Above a welding robot's forearm, a rod holds up the torch cable. The hanger arm joins the rod's end to a swinging link that carries the cable, and gives way when the cable snags.

Positions are from the centre of the rod's end face, with z outward along the rod.
- The rod has a bore of 4 mm, 30 mm deep. Two M4 threads enter it from the −y side, 8 and 22 mm from the end.
- The link hangs on an axis parallel to y, at x = 147 and z = 153 mm. Its eye has a 6 mm bore and fills y = −8 to −24.5 mm.
- A bought push-on cap for a 4 mm shaft keeps the link on, and takes 5.5 mm of length beyond it.
- In normal use the link pulls with up to 20 N.
- In a snag the link's end must yield 40 mm, in any direction across the arm, at no more than 40 N, and spring back.
- Spatter and dust; 800 a year.

The arm has to be rigid enough to carry the cable and still yield 40 mm, so I make the whole part a spring and need no hinge. It is one length of 4 mm spring steel wire, which fits the rod's bore and the cap as it comes.

The link's axis is about 210 mm from the rod's end. At 36 N the wire yields FL³/3EI = 43 mm, and its stress is 36 × 210 / 6.28 = 1,200 MPa, which spring wire takes without setting. The 20 N of normal use gives about 670 MPa.

Two bends of 8 mm radius shape it. The first, of 45°, starts 3 mm outside the rod and leads into a straight 196 mm. The second turns square toward −y, into a 22 mm pin for the eye and cap.

A sideways pull of 36 N twists the root with 5.3 N m, and set screws on round wire could slip. So I grind a flat 0.45 mm deep and 22 mm long, under both threads.

The part in build123d (millimetres):

```python
"""Hanger arm."""

import math
from build123d import *

ROD_SLOPE = 34
HANGER_WIRE_D = 4
HANGER_BEND_R = 8
HANGER_NECK = 3
HANGER_ARM_L = 196
HANGER_DROOP = 11
HANGER_PIN_L = 22
HANGER_GRIP = 30
HANGER_FLAT_R, HANGER_FLAT = 1.55, (4, 26)  # the screws bear on a ground flat, so that a side pull can't turn the wire: from its axis, and from the rod's end
SIDES = {"+X": ((0, 1, 0), (1, 0, 0)), "-X": ((0, -1, 0), (-1, 0, 0)), "+Y": ((1, 0, 0), (0, 1, 0)), "-Y": ((1, 0, 0), (0, -1, 0)),
         "+Z": ((1, 0, 0), (0, 0, 1)), "-Z": ((1, 0, 0), (0, 0, -1))}


def facing(side, x=0, y=0, z=0):
    """The plane through a point that looks toward one side."""
    return Plane((x, y, z), x_dir=SIDES[side][0], z_dir=SIDES[side][1])


def outline(corners):
    """A face from corners (u, v) or (u, v, radius)."""
    points, ends = [Vector(c[0], c[1]) for c in corners], []
    for k, corner in enumerate(corners):
        p, radius = points[k], corner[2] if len(corner) > 2 else 0
        back, on = (points[k - 1] - p).normalized(), (points[(k + 1) % len(points)] - p).normalized()
        half = math.acos(max(-1, min(1, back.dot(on)))) / 2
        leg = radius / math.tan(half)
        ends.append((p + back * leg, p + (back + on).normalized() * (radius / math.sin(half) - radius), p + on * leg) if radius else (p, None, p))
    edges = []
    for k, (start, middle, end) in enumerate(ends):
        if middle is not None:
            edges.append(Edge.make_three_point_arc(start, middle, end))
        if (ends[(k + 1) % len(ends)][0] - end).length > 1e-6:
            edges.append(Edge.make_line(end, ends[(k + 1) % len(ends)][0]))
    face = Face(Wire(edges))
    return face if face.normal_at().Z > 0 else -face


def oblong(u0, u1, v0, v1, radius=0):
    return [(u0, v0, radius), (u1, v0, radius), (u1, v1, radius), (u0, v1, radius)]


def pad(plane, corners, height, back=0, draft=0, mode=Mode.ADD):
    """Extrudes an outline from a plane, and back from it too, with draft."""
    for amount, way in ((height, plane.z_dir), (back, -plane.z_dir)):
        if amount:
            face = plane * outline(corners)
            extrude(face if face.normal_at().dot(way) > 0 else -face, amount, dir=way, taper=draft, mode=mode)


def strand(path, diameter):
    sweep(Face(Wire.make_circle(diameter / 2, Plane(path @ 0, z_dir=path % 0))), path)


def hanger_pin():
    """Where the spring wire's pin starts, from the rod's end; z runs along the pin, toward the rod's -y."""
    r = HANGER_BEND_R
    return Pos(r, 0, HANGER_NECK) * Rot(Y=ROD_SLOPE + HANGER_DROOP) * Pos(-r, -r, HANGER_ARM_L + r) * Rot(X=90)


r, pin = HANGER_BEND_R, lambda *place: (hanger_pin() * Pos(*place)).position
with BuildPart() as arm:
    with BuildLine() as path:
        root = Line((0, 0, -HANGER_GRIP), (0, 0, HANGER_NECK))
        TangentArc(root @ 1, pin(0, -HANGER_ARM_L - r, -r), tangent=root % 1)
        reach = Line(pin(0, -HANGER_ARM_L - r, -r), pin(0, -r, -r))
        TangentArc(reach @ 1, pin(0, 0, 0), tangent=reach % 1)
        Line(pin(0, 0, 0), pin(0, 0, HANGER_PIN_L))
    strand(path.wire(), HANGER_WIRE_D)
    pad(facing("-Y", y=-HANGER_FLAT_R), oblong(-HANGER_WIRE_D, HANGER_WIRE_D, -HANGER_FLAT[1], -HANGER_FLAT[0]), HANGER_WIRE_D, mode=Mode.SUBTRACT)

result = arm.part
```
